One swinging link holds the front of a camera cradle while a piston rod pushes its rear up or down. Thirty arms a year, one link in each.

Take the rod's axis as x = 0. The upper pin is fixed at x = 34 mm. With the cradle level, the lower pin is at x = 38 mm and 76.5 mm below the upper one. Both are 12 mm pins that turn in bushes in their forks, and both forks are 16.6 mm wide. At full tilt the lower pin swings in to x = 19 mm. The rod is 16 mm in diameter and passes right beside it, and they must not touch.

In a stall the link is pulled with up to 6.6 kN, or pushed with up to 2.4 kN. It hangs in open seawater and may be knocked.

The rod limits the lower end. With its pin at 19 mm and the rod's surface at 8 mm, 11 mm is left. A ball of 10.5 mm radius clears by 0.5 mm and keeps 4.5 mm of metal beside the middle of the bore. Toward the cheeks the ball curves away: 0.8 mm is left there, and 0.3 mm at the mouth of the lead-in. The whole section through the bore is 107 mm², so 6600 N puts 62 MPa on it. That is the weakest place in the link, and under a third of the 205 MPa proof stress of annealed 316. The upper end is the same, so the link fits either way up.

The eyes are hypot(4, 76.5) = 76.6 mm apart. A 15 mm round shank joins them: 6600 N on 177 mm² is 37 MPa, which leaves plenty for knocks. Fillets of 3 mm blend it into the balls.

Material is 316, for seawater. The balls and shank are turned from each end, then the cheeks are milled to 16 mm, which gives 0.3 mm a side in the forks. Both 12 mm eyes are reamed in one set-up, so that they stay parallel and the pins don't bind. Pin pressure is 6600/(12 x 16) = 34 MPa. The bores have small lead-ins for the pins.

The model, in CadQuery:

```python
"""Tilt link. The origin is the centre of the upper eye; Z runs down the link to the lower eye, and Y lies along the pins."""

import math
import cadquery as cq

LEAD = 0.5  # lead-in chamfer
TILT_PIN_D = 12
ROD_D = 16
CLAMP_TOP = -150
CLAMP_H = 25
CLAMP_MID = CLAMP_TOP - CLAMP_H / 2
HANGER_X, TILT_ARM, TILT_Z, TILT_LINK_D = 34, 38, -239, 15
TILT_BLEND = 3
TILT_BALL_R = 10.5  # the link's ends: the lower one clears the rod by 0.5 nose up
TILT_LINK_L = math.hypot(TILT_ARM - HANGER_X, CLAMP_MID - TILT_Z)


def eye_bore(width, bore):
    """A bore along Y through an eye at the origin, with a lead-in at both mouths."""
    r, half = bore / 2, width / 2
    return (
        cq.Workplane("XY")
        .polyline([
            (0, -half),
            (r + LEAD, -half),
            (r, -half + LEAD),
            (r, half - LEAD),
            (r + LEAD, half),
            (0, half),
        ])
        .close()
        .revolve(360, (0, 0, 0), (0, 1, 0))
    )


eyes = [(0, 0, z) for z in (0, TILT_LINK_L)]
link = (
    cq.Workplane("XY")
    .circle(TILT_LINK_D / 2)
    .extrude(TILT_LINK_L)
    .pushPoints(eyes)
    .sphere(TILT_BALL_R)
)
link = link.edges(
    cq.selectors.BoxSelector(
        (-1, -1, 1), (1, 1, TILT_LINK_L - 1)
    )
).filter(
    lambda e: e.geomType() == "CIRCLE" and abs(2 * e.radius() - TILT_LINK_D) < 1e-3
).fillet(TILT_BLEND)

# the flat cheeks of both eyes
cheeks = (
    cq.Workplane("XY")
    .box(4 * TILT_BALL_R, ROD_D, 2 * TILT_LINK_L)
    .translate((0, 0, TILT_LINK_L / 2))
)
link = link.intersect(cheeks)
for eye in eyes:
    link = link.cut(eye_bore(ROD_D, TILT_PIN_D).translate(eye))

result = link
```
